Design the replaceable grip skin of a robot fingertip, 600 a year, which passes touch to two floating plates. From the nose (x) and the nail side (z), the front plate is a dome ending at x = 22, 15 mm wide with its crown at z = 18.8; the rear one is flat, x = 25 to 41, 15 mm wide, top at z = 14. The front plate has 3.5 mm holes at x = 11.6, y = ±4.9, and the rear one 3.5 mm pockets, 0.9 mm deep, at x = 27.7 and 38.3, y = ±4.3. Below them a fixed deck, 14.6 mm wide, has its underside at z = 8.5, over a core 13.6 mm wide; both have round fronts centred on x = 8.8. The skin meets a metal back at z = 7.5, stepping to z = 5 at x = 23.8, and a 17 × 15 mm collar at x = 44. It sees 35 N presses, 17 N of drag, dust and splashes. Each plate moves up to 0.6 mm sideways and should barely pull the other.

The skin has to grip, seal and come off again, yet leave the plates free. I press it from silicone, Shore 30A, in a mould parted along the seam; the flank ribs and the hem are soft enough to strip.

It is 1 mm thick over the plates. Between them, and again before the collar, it thins to as little as 0.6 mm, so that less of one plate's drag reaches the other.

Six studs of 3.6 mm press into the plates' 3.5 mm holes and pockets and keep the skin in place without glue. They can't carry the drag alone: 17 N on the front plate's two would shear them at 0.8 MPa, about twice this silicone's shear modulus. Most of it passes by friction under the press, where 35 N needs a coefficient of 0.5 to hold all 17 N. The hem reaches in to the core and hooks 0.5 mm under the deck on each side. A 0.8 mm flange gives the glue a face at the collar, so only the edge has to be cut to change the skin.

Outside, four closed ridges and an island cover the tip, six S-shaped ribs 0.8 mm high cross the rear, and more ribs wrap the nose and flanks.

CAD program (build123d, mm):

```python
"""Pad. The ribbed silicone skin, Shore 30A. Its hem hooks under the deck, and only its seam is bonded."""

import functools
import math
from bisect import bisect
from build123d import *

WIDTH = 17
HEIGHT = 15
PAD_END = 44
CHINE_R, SHOULDER_R = 5.2, 2.4
SHANK = (WIDTH / 2, 0, CHINE_R, HEIGHT - SHOULDER_R, HEIGHT, WIDTH / 2 - CHINE_R, WIDTH / 2 - SHOULDER_R)
ROWS = [(0, 0.4, 8.3, 8.6, 9.0, 9.3, 0.1, 0.1),
        (1, 4.4, 5.7, 7.8, 9.8, 12.1, 0.5, 1.0),
        (3, 6.4, 4.3, 7.3, 11.4, 15.8, 1.0, 1.0),
        (6, 7.8, 2.9, 7.0, 12.4, 18.2, 1.8, 0.7),
        (10, 8.4, 1.8, 6.7, 13.8, 19.6, 2.6, 0.7),
        (13.5, 8.5, 1.1, 6.3, 14.7, 19.8, 3.1, 0.7),
        (17, 8.5, 0.5, 5.8, 14.3, 18.7, 3.3, 0.9),
        (20, 8.5, 0.2, 5.4, 13.5, 16.5, 3.3, 2.8),
        (23, 8.5, 0.0, 5.2, 12.8, 15.2, 3.3, 5.6),
        (28, *SHANK),
        (PAD_END, *SHANK)]
LOFT_SECTIONS, LOFT_BUNCHING = 34, 9
SEAM_FRONT, SEAM_REAR, SEAM_STEP = 7.5, 5, 23.8
SEAM_TOP_R, SEAM_FOOT_R = 1.5, 0.8
ISLAND_X, ISLAND_HALF, ISLAND_R = (11, 17.8), (1.1, 1.9), (1, 1.3)  # front and rear
ISLAND_HEIGHT, ISLAND_EDGE_R = 0.45, 0.3
RIDGES = [(9.8, 18.6, 2.6, 3.5, 3.3, 0.2),
          (8.4, 20.0, 4.1, 3.2, 2.7, 0.1),
          (6.8, 21.5, 5.6, 3.1, 2.4, 0.1),
          (5.0, 23.3, 7.0, 3.1, 2.2, 0.1)]
RIDGE_SIZE, RIDGE_SECTIONS = (0.8, 0.45), 48  # width and height
WAVE_X, WAVE_PITCH, WAVES = 25.4, 3.1, 6
WAVE_HALF = [(-0.4, -1.7), (-0.6, -3.5), (-0.4, -5.1), (0.2, -6.2), (0.9, -7)]  # x, y from its middle
WAVE_SIZE = (1.5, 0.8)  # width and height
NOSE_RIBS = [[(0, 15), (4.5, 14.7), (6.2, 14.5)],
             [(0, 12.2), (4.5, 11.9), (6.7, 11.9)]]  # y, z
BULB_RIBS = [[(6.3, 12.6), (9.3, 12), (12.5, 10.3), (14.4, 8.2)],
             [(7.9, 15.2), (11, 14.8), (14.1, 12.7), (16.7, 8.3)],
             [(13.6, 16.4), (16.1, 15.2), (18.2, 12.2), (19.2, 8.5)],
             [(20, 14.1), (22, 12.8), (23.9, 9.7), (24.8, 6.1)]]  # x, z
SHANK_RIB = [(25.2, 13), (26.7, 11.2), (27.9, 8.3), (28.3, 5.8)]  # x, z
SHANK_RIB_PITCH, SHANK_RIBS = 2.9, 6
FLANK_HEAD, FLANK_TAIL = (1.3, 0.65), (0.8, 0.25)  # width and height
RIB_ROOT, RIB_FULLNESS, RIB_SPANS = 0.2, 2.4, 15
SKIN, BAND_SKIN, BAND_R = 1, 0.6, 0.3
END_HEM, END_HEM_Z = 0.8, 12.3  # the flange that is bonded to the collar
KEY_D, KEY_H, KEY_GRIP, BULB_KEY_Z = 3.5, 0.9, 0.1, 15.5
CELL_X = {"bulb": 13, "shank": 33}
PILLAR_GRID = {"bulb": (-6, 6.4, 4.1), "shank": (-5.3, 5.3, 4.3)}  # front, rear and side, from CELL_X; the shank's four place the rear studs
LEAD_IN = 0.3
BULB_PLATE_END = 22
SHANK_PLATE_LENGTH = 16
DECK = 0.8
BULB_SCREW = (11.6, 4.9)
BOW_X = 8.8  # centre of the round front of hem, core and deck
HEM_R = 6.8
BOARD = 1
SEAT_Z = SEAM_FRONT
BOARD_TOP = SEAT_Z + BOARD
DECK_Z = BOARD_TOP + DECK
BULB_SCREWS = [(BULB_SCREW[0], side * BULB_SCREW[1]) for side in (-1, 1)]
PILLARS = {cell: [(front, -side), (rear, side), (front, side), (rear, -side)] for cell, (front, rear, side) in PILLAR_GRID.items()}
PILLAR_SPOTS = {cell: [(x + a, b) for a, b in PILLARS[cell]] for cell, x in CELL_X.items()}
BANDS = [(BULB_PLATE_END, CELL_X["shank"] - SHANK_PLATE_LENGTH / 2), (CELL_X["shank"] + SHANK_PLATE_LENGTH / 2, PAD_END - END_HEM)]
UP = (Align.CENTER, Align.CENTER, Align.MIN)


def row_at(x, inset=0):
    """The sizes of the section at x, on smooth curves through ROWS; inset: of the form that lies so far under the skin."""
    if inset:
        turns = [math.pi * k / 40 for k in range(41)]
        near = [(row_at(x + inset * math.cos(t)), inset * math.sin(t)) for t in turns]
        half, back, crown = min(r[0] - d for r, d in near), max(r[1] + d for r, d in near), min(r[4] - d for r, d in near)
        _, _, chine, shoulder, _, flat_back, flat_crown = row_at(x - inset * math.exp((inset - x) / BOW_X))
        return half, back, chine, min(shoulder, crown - 0.2), crown, flat_back, flat_crown
    knots, u = [math.sqrt(r[0]) for r in ROWS], math.sqrt(min(max(x, 0), PAD_END))
    k = min(bisect(knots, u), len(ROWS) - 1) - 1
    h = knots[k + 1] - knots[k]
    t = (u - knots[k]) / h

    def slope(i, c):
        p, q = ((ROWS[j + 1][c] - ROWS[j][c]) / (knots[j + 1] - knots[j]) for j in (max(i - 1, 0), min(i, len(ROWS) - 2)))
        return 2 * p * q / (p + q) if p * q > 0 else 0

    return [(1 - t) ** 2 * ((1 + 2 * t) * ROWS[k][c] + t * h * slope(k, c))
            + t * t * ((3 - 2 * t) * ROWS[k + 1][c] + (t - 1) * h * slope(k + 1, c)) for c in range(1, 8)]


def section(x, inset):
    """Flat back, flanks and crown, joined by quarter ellipses."""
    half, back, chine, shoulder, crown, flat_back, flat_crown = row_at(x, inset)
    near = [(flat_back, back), (half, back), (half, chine), (half, shoulder), (half, crown), (flat_crown, crown)]
    corners = [Vector(x, y, z) for y, z in near] + [Vector(x, -y, z) for y, z in near[::-1]]
    edges = []
    for k in range(0, 12, 3):
        edges += [Edge.make_line(corners[k - 1], corners[k]), Edge.make_bezier(*corners[k:k + 3], weights=[1, math.sqrt(0.5), 1])]
    return Face(Wire(edges))


@functools.cache
def form(inset=0):
    """The finger from nose to collar, lofted through sections that close up toward the nose."""
    run = math.sqrt((PAD_END - inset + LOFT_BUNCHING) ** 2 - LOFT_BUNCHING ** 2)
    stations = [inset + math.hypot(run * k / LOFT_SECTIONS, LOFT_BUNCHING) - LOFT_BUNCHING for k in range(LOFT_SECTIONS + 1)]
    with BuildPart() as body:
        loft([section(x, inset) for x in stations])
    return body.part


def beyond_skin(p):
    """Above 0 outside the finger's form, below 0 inside it."""
    half, back, chine, shoulder, crown, flat_back, flat_crown = row_at(p.X)
    flat, rise = (flat_back, (chine - p.Z) / (chine - back)) if p.Z < chine else (flat_crown, max(p.Z - shoulder, 0) / (crown - shoulder))
    return math.hypot(max(abs(p.Y) - flat, 0) / (half - flat), rise) - 1


def on_skin(outside, inside):
    """The point of the skin between two points, and its normal."""
    outside, inside = Vector(outside), Vector(inside)
    for _ in range(24):
        middle = (outside + inside) / 2
        outside, inside = (middle, inside) if beyond_skin(middle) > 0 else (outside, middle)
    steps = [Vector(0.01, 0, 0), Vector(0, 0.01, 0), Vector(0, 0, 0.01)]
    return middle, Vector(*(beyond_skin(middle + d) - beyond_skin(middle - d) for d in steps)).normalized()


def from_above(x, y):
    return on_skin((x, y, 2 * HEIGHT), (x, y, DECK_Z))


def from_side(x, z):
    return on_skin((x, -WIDTH, z), (x, 0, z))


def from_front(y, z):
    return on_skin((0, y, z), (ISLAND_X[0], y, z))


def squarish(angle, fullness):
    """A point of the unit superellipse: fullness 2 is a circle, more is squarer."""
    u, v = math.cos(math.radians(angle)), math.sin(math.radians(angle))
    r = (abs(u) ** fullness + abs(v) ** fullness) ** (1 / fullness)
    return u / r, v / r


def rib_section(spot, way, width, height):
    """An arch across the rib's way, rooted in the skin near spot."""
    inward = (Vector(max(spot.X, BOW_X), 0, DECK_Z) - spot).normalized()
    normal = on_skin(spot - inward, spot + inward)[1]
    spot, normal = on_skin(spot + normal, spot - normal)
    plane = Plane(spot - normal * RIB_ROOT, x_dir=normal.cross(way), z_dir=way - normal * way.dot(normal))
    arch = [plane.from_local_coords((u * width / 2, v * height)) for u, v in (squarish(a, RIB_FULLNESS) for a in range(0, 181, 30))]
    keel = plane.from_local_coords((0, -height / 2))
    crest = Edge.make_spline(arch, parameters=list(range(len(arch))))
    return Wire([crest, Edge.make_line(arch[-1], keel), Edge.make_line(keel, arch[0])])


def rib(line, project, head, tail):
    """A rib with round ends: a plane line is projected on the skin; width and height run from head to tail."""
    drawn = Edge.make_spline([Vector(p) for p in line])
    path = Edge.make_spline([project(*tuple(drawn @ (k / 16))[:2])[0] for k in range(17)])
    tip = [(math.cos(math.radians(a)), math.sin(math.radians(a))) for a in (6, 25, 46, 68)]
    stations = [(0, -out, size) for out, size in tip] + [(k / RIB_SPANS, 0, 1) for k in range(RIB_SPANS + 1)] + [(1, out, size) for out, size in tip[::-1]]
    sections = []
    for along, out, size in stations:
        width, height = (a + (b - a) * along for a, b in zip(head, tail))
        way = path % along
        sections.append(rib_section(path @ along + way * out * width / 2, way, size * width, size * (height + RIB_ROOT)))
    return Solid.make_loft(sections)


def ridge(front, rear, half, full_front, full_rear, widening):
    """A closed ridge on the bulb."""
    plan = [squarish(a, full_front if 90 < a < 270 else full_rear) for a in range(0, 360, 10)]
    path = Edge.make_spline([from_above((front + rear + (rear - front) * u) / 2, half * v * (1 + widening * u))[0] for u, v in plan], periodic=True)
    width, height = RIDGE_SIZE
    sections = [rib_section(path @ (k / RIDGE_SECTIONS), path % (k / RIDGE_SECTIONS), width, height + RIB_ROOT) for k in range(RIDGE_SECTIONS)]
    return Solid.make_loft(sections + sections[:1])


def island():
    """The flat patch in the middle of the ridges; its top follows the crown."""
    (front, rear), (front_half, rear_half) = ISLAND_X, ISLAND_HALF
    crown = [from_above(x, 0) for x in (front - ISLAND_EDGE_R, (front + rear) / 2, rear + ISLAND_EDGE_R)]
    with BuildPart() as patch:
        with BuildSketch(Plane.XY.offset(HEIGHT)) as plan:
            Polygon((front, -front_half), (rear, -rear_half), (rear, rear_half), (front, front_half), align=None)
            fillet(plan.vertices().group_by(Axis.X)[-1], ISLAND_R[1])
            fillet(plan.vertices().group_by(Axis.X)[0], ISLAND_R[0])
        extrude(amount=HEIGHT)
        with BuildSketch(Plane.XZ):
            with BuildLine():
                top = ThreePointArc([(p.X + n.X * ISLAND_HEIGHT, p.Z + n.Z * ISLAND_HEIGHT) for p, n in crown])
                Polyline(top @ 1, ((top @ 1).X, 0), ((top @ 0).X, 0), top @ 0)
            make_face()
        extrude(amount=WIDTH, both=True, mode=Mode.INTERSECT)
        fillet(patch.faces().sort_by(Axis.Z)[-1].edges(), ISLAND_EDGE_R)
    return patch.part


@functools.cache
def treaded_form():
    """The finger's form with all its ribs."""
    wave = [*WAVE_HALF[::-1], (0, 0), *((-x, -y) for x, y in WAVE_HALF)]
    waves = [rib([(WAVE_X + k * WAVE_PITCH + x, y) for x, y in wave], from_above, WAVE_SIZE, WAVE_SIZE) for k in range(WAVES)]
    nose = [rib([*((-y, z) for y, z in half[:0:-1]), *half], from_front, WAVE_SIZE, WAVE_SIZE) for half in NOSE_RIBS]
    lines = BULB_RIBS + [[(x + k * SHANK_RIB_PITCH, z) for x, z in SHANK_RIB] for k in range(SHANK_RIBS)]
    flank = [rib(line, from_side, FLANK_HEAD, FLANK_TAIL) for line in lines]
    far_flank = [r.mirror(Plane.XZ) for r in flank]
    tread = [island(), *(ridge(*sizes) for sizes in RIDGES), *waves, *nose, *flank, *far_flank]
    with BuildPart() as body:
        add(form())
        add(tread)
    return body.part


def pad_side():
    """Seen from the flank: all that lies on the pad's side of the seam."""
    with BuildSketch(Plane.XZ) as side:
        Polygon((-WIDTH, SEAM_FRONT), (SEAM_STEP, SEAM_FRONT), (SEAM_STEP, SEAM_REAR), (PAD_END, SEAM_REAR),
                (PAD_END, 3 * HEIGHT), (-WIDTH, 3 * HEIGHT), align=None)
        foot, top = side.vertices().filter_by_position(Axis.X, SEAM_STEP - 1, SEAM_STEP + 1).sort_by(Axis.Y)
        fillet(top, SEAM_TOP_R)
        fillet(side.vertices().sort_by_distance(foot)[0], SEAM_FOOT_R)
    return side.sketch


def boat(radius, end, z=0, corner=0):
    """A plan with a round front about BOW_X and a square rear at end."""
    with BuildSketch() as plan:
        with BuildLine():
            ThreePointArc((BOW_X, radius), (BOW_X - radius, 0), (BOW_X, -radius))
            Polyline((BOW_X, -radius), (end, -radius), (end, radius), (BOW_X, radius))
        make_face()
        if corner:
            fillet(plan.vertices().group_by(Axis.X)[-1], corner)
    return Plane.XY.offset(z) * plan.sketch


def pad_seat():
    """The opening of the pad's hem, which lies round the core, and of its flange at the collar."""
    with BuildPart() as seat:
        extrude(boat(HEM_R, PAD_END, BOARD_TOP), amount=BOARD_TOP - SEAM_REAR + SKIN, dir=(0, 0, -1))
        with Locations((PAD_END - END_HEM / 2, 0, BOARD_TOP)):
            Box(END_HEM, 2 * HEM_R, END_HEM_Z - BOARD_TOP, align=UP)
        extrude(pad_side(), amount=WIDTH, both=True, mode=Mode.INTERSECT)
    return seat.part


def band(front, rear):
    """A groove inside the skin, over the gripping face and down both flanks."""
    with BuildPart() as groove:
        with Locations(((front + rear) / 2, 0, DECK_Z)):
            Box(rear - front, WIDTH - 2 * BAND_SKIN, HEIGHT - BAND_SKIN - DECK_Z, align=UP)
        fillet(groove.edges().filter_by(Axis.X).group_by(Axis.Z)[-1], SHOULDER_R - BAND_SKIN)
        fillet([edge for end in groove.faces().filter_by(Plane.YZ) for edge in end.edges().sort_by(Axis.Z)[1:]], BAND_R)
    return groove.part


def key():
    """A stud inside the skin, a little thicker than its hole in the plate."""
    with BuildPart() as stud:
        Cylinder((KEY_D + KEY_GRIP) / 2, HEIGHT / 2, align=UP)
        chamfer(stud.edges().sort_by(Axis.Z)[0], LEAD_IN)
    return stud.part


def pad_room():
    """The hollow of the pad above its hem."""
    with BuildPart() as room:
        add(form(SKIN))
        with Locations((0, 0, BOARD_TOP)):
            Box(PAD_END - END_HEM, 2 * WIDTH, HEIGHT, align=(Align.MIN, Align.CENTER, Align.MIN), mode=Mode.INTERSECT)
        add([band(*ends) for ends in BANDS])
        with Locations([(x, y, BULB_KEY_Z) for x, y in BULB_SCREWS] + [(x, y, HEIGHT - SKIN - KEY_H) for x, y in PILLAR_SPOTS["shank"]]):
            add(key(), mode=Mode.SUBTRACT)
    return room.part


with BuildPart() as pad:
    add(treaded_form())
    extrude(pad_side(), amount=WIDTH, both=True, mode=Mode.INTERSECT)
    add(pad_seat(), mode=Mode.SUBTRACT)
    add(pad_room(), mode=Mode.SUBTRACT)

result = pad.part
```
